On each side of a walking toy an arm joins the body to the pushed cart and guides the leg. With the motor shaft as datum, x forward and z up, the arm lies on the body's side, which spans x = ±15.35 up to z = 53. A flat key, 16.5 x 4 mm, locks it there at z = 46. The cart's handle is a 4 mm square bar at x = 49.5, z = 20, over a window 4.1 mm wide and 4 mm high. It's pushed on from the front and shouldn't pivot under 18 N mm in lifting, or 75 N mm when a child leans on the toy. The leg's guide pin, 9.5 x 4 mm, travels from z = 14.5 to 29.5 and leans 20 degrees each way. In the arm's plane a crank sweeps 13.5 mm round the shaft. The laser shop needs 6,000 a year.

Shoulder, leg guide and hand lie in one plane, so a single laser-cut plate of 4 mm MDF can hold all three.

The lower edge lies at z = 14.7 and clears the crank by 1.2 mm. The guide slot is 7.8 mm wide and open at the bottom. The leaning pin spans 7 mm of it, so little of the stride is lost to play.

Of the hand's two jaws, the upper lies on the bar; the lower is a tapered spring, freed by a 1 mm relief that runs 4 mm behind the bar, and a 0.3 mm barb on it snaps up ahead. The barb's back slopes at 45 degrees and is set 0.15 mm into the bar's edge, which wedges the bar against upper jaw and throat. Lifting turns the bar against the throat, of which the relief leaves 3.2 mm, and asks 18 N mm / 3.2 mm = 5.6 N of this wedge. A lean on the body turns it the other way, against the upper jaw, and asks 75 N mm / 4 mm = 19 N, which may overcome it, so the jaws need a test.

The part in CadQuery (millimetres):

```python
"""Arm, lying in XY: X is forward and Y is up. Heights count from the body's underside, 15.3 below the motor shaft."""

import cadquery as cq

T = 4  # slots follow the thickness of each batch of board
GRIP = 0.35  # two crush ribs narrow a slot by this; 0.15 is left when slot and tab are each 0.1 off
FACE_GRIP = 0.2  # ribs that bear on a face which the laser has not cut; 0.1 is left at worst
RIB_R, LIGHT_RIB_R, RIB_INSET = 2, 1, 1.5  # the light ribs are those on a board's faces
EASE, LEAD_IN = 0.1, 0.5  # clearance beside the ribs, and the chamfer at the guide slot's mouth
BARB = 0.3  # on the lower jaw, which it strains by under 1% in passing
MOTOR_FIT = 0.2
CASE_W = 22.5
CASE_NOSE = 11.3
CASE_TOP = 25.7
STRAP_T = 0.5
CAN_L = 20
CAP_L = 4.5
BOSS_L = 2.3
MOTOR_TOP = CASE_TOP + CAN_L + CAP_L + BOSS_L
ROOM_D = CASE_W + MOTOR_FIT
FINGER = 13
ROOM_H = CASE_NOSE + MOTOR_TOP + STRAP_T  # top and bottom both bear on the motor
TORSO_D = ROOM_D + 2 * T
SHOULDER = T + ROOM_H
SHAFT_AT = T + CASE_NOSE
GUIDE_W, WINDOW_L, WINDOW_AT = 7.8, 28, SHAFT_AT + 22  # the guide pin's stroke leaves 1.2 free at the top; the lower end lies beyond the plate
KEY_AT = SHOULDER - 7
KEY_W = 16.5
ARM_LOW = T + 2 * FINGER
FOREARM_H, SHOULDER_X, ELBOW_X, ARM_R = 10.5, 18.5, 24.5, 2.5
SLIT_X, SLIT_W, SLIT_H, SLIT_TIP_R = 8, 8.5, 23, 1.3
HAND_D, HAND_X, HAND_AT, JAW_TIP_R = 13, 48.5, ARM_LOW + 5.3, 0.4
JAW_OUT, JAW_TIP_H = 3, 1  # the lower jaw tapers to a point ahead of the handle bar
RELIEF_L, RELIEF_W = 4, 1  # the relief lies behind the handle bar and lets the lower jaw spring
JAW_GAP, JAW_PRELOAD = 0.2, 0.15  # the lower jaw is clear under the bar, and its barb's 45 degree back is drawn into the bar's edge
GRIP_X = 49.5  # middle of the handle bar


def corners(body, *points):
    """The upright edges of a body that lie nearest to these points."""
    upright = body.edges("|Z")
    return body.newObject([upright.edges(cq.selectors.NearestToPointSelector((*point, 0))).val() for point in points])


def mortise(width, grip=GRIP):
    """A closed slot for a tenon of this width along X: a rib on each of its edges, and two on each face so that it cannot rock."""
    rib_x = (width - grip) / 2 + RIB_R
    return (
        cq.Sketch()
        .rect(width + EASE, T + EASE)
        .push([(-rib_x, 0), (rib_x, 0)])
        .circle(RIB_R, mode="s")
        .reset()
        .rarray(width - 2 * RIB_INSET, T - FACE_GRIP + 2 * LIGHT_RIB_R, 2, 2)
        .circle(LIGHT_RIB_R, mode="s")
        .reset()
    )


shoulder, elbow = (SHOULDER_X, SHOULDER), (ELBOW_X, ARM_LOW + FOREARM_H)
slit_foot, slit_tip = (SLIT_X + SLIT_W, ARM_LOW), ARM_LOW + SLIT_H - SLIT_TIP_R
rear, front, low, high = GRIP_X - T / 2, GRIP_X + T / 2, HAND_AT - T / 2, HAND_AT + T / 2  # faces of the handle bar
root, tip, jaw_top = rear - RELIEF_L, front + JAW_OUT, low - JAW_GAP
ramp = [(front + rise - JAW_PRELOAD, low + rise) for rise in (BARB, -JAW_GAP)]

arm = (
    cq.Workplane("XY")
    .polyline([(-TORSO_D / 2, ARM_LOW), (HAND_X, ARM_LOW), (HAND_X, elbow[1]), elbow, shoulder, (-TORSO_D / 2, SHOULDER)])
    .close()
    .extrude(T / 2, both=True)
)
hand = cq.Workplane("XY").center(HAND_X, HAND_AT).circle(HAND_D / 2).extrude(T / 2, both=True)
mouth = (
    cq.Workplane("XY")
    .polyline([
        (rear, high),
        (rear + HAND_D, high),
        (rear + HAND_D, jaw_top - HAND_D),
        (root, jaw_top - HAND_D),
        (root, jaw_top),
        (rear, jaw_top),
    ])
    .close()
    .extrude(T / 2, both=True)
)
arm = arm.union(hand).cut(mouth)
arm = arm.edges("|Z").edges(">X").fillet(JAW_TIP_R)  # lead-in of the upper jaw

# Lower jaw: a tapered spring, whose barb snaps up ahead of the bar and wedges it against upper jaw and throat, to keep it from pivoting
jaw = (
    cq.Workplane("XY")
    .polyline([(root, ARM_LOW), (tip, low - JAW_TIP_H), (tip, low - BARB), *ramp, (root, jaw_top)])
    .close()
    .extrude(T / 2, both=True)
)
relief = (
    cq.Workplane("XY")
    .center(rear, jaw_top + RELIEF_W / 2)
    .slot2D(2 * RELIEF_L, RELIEF_W)
    .extrude(T / 2, both=True)
)
arm = arm.union(jaw).cut(relief)

# gap between body and upper arm
slit = (
    cq.Workplane("XY")
    .moveTo(SLIT_X, slit_tip)
    .lineTo(SLIT_X, ARM_LOW)
    .lineTo(*slit_foot)
    .lineTo(SLIT_X + 2 * SLIT_TIP_R, slit_tip)
    .threePointArc((SLIT_X + SLIT_TIP_R, ARM_LOW + SLIT_H), (SLIT_X, slit_tip))
    .close()
    .extrude(T / 2, both=True)
)
arm = arm.cut(slit)
arm = corners(arm, shoulder, elbow, slit_foot).fillet(ARM_R)

# guide slot, open downward
guide = cq.Workplane("XY").center(0, WINDOW_AT).slot2D(WINDOW_L, GUIDE_W, 90).extrude(T / 2, both=True)
arm = arm.cut(guide)
arm = corners(arm, (-GUIDE_W / 2, ARM_LOW), (GUIDE_W / 2, ARM_LOW)).chamfer(LEAD_IN)

key = cq.Workplane("XY").placeSketch(mortise(KEY_W)).extrude(T / 2, both=True).translate((0, KEY_AT, 0))
result = arm.cut(key)
```
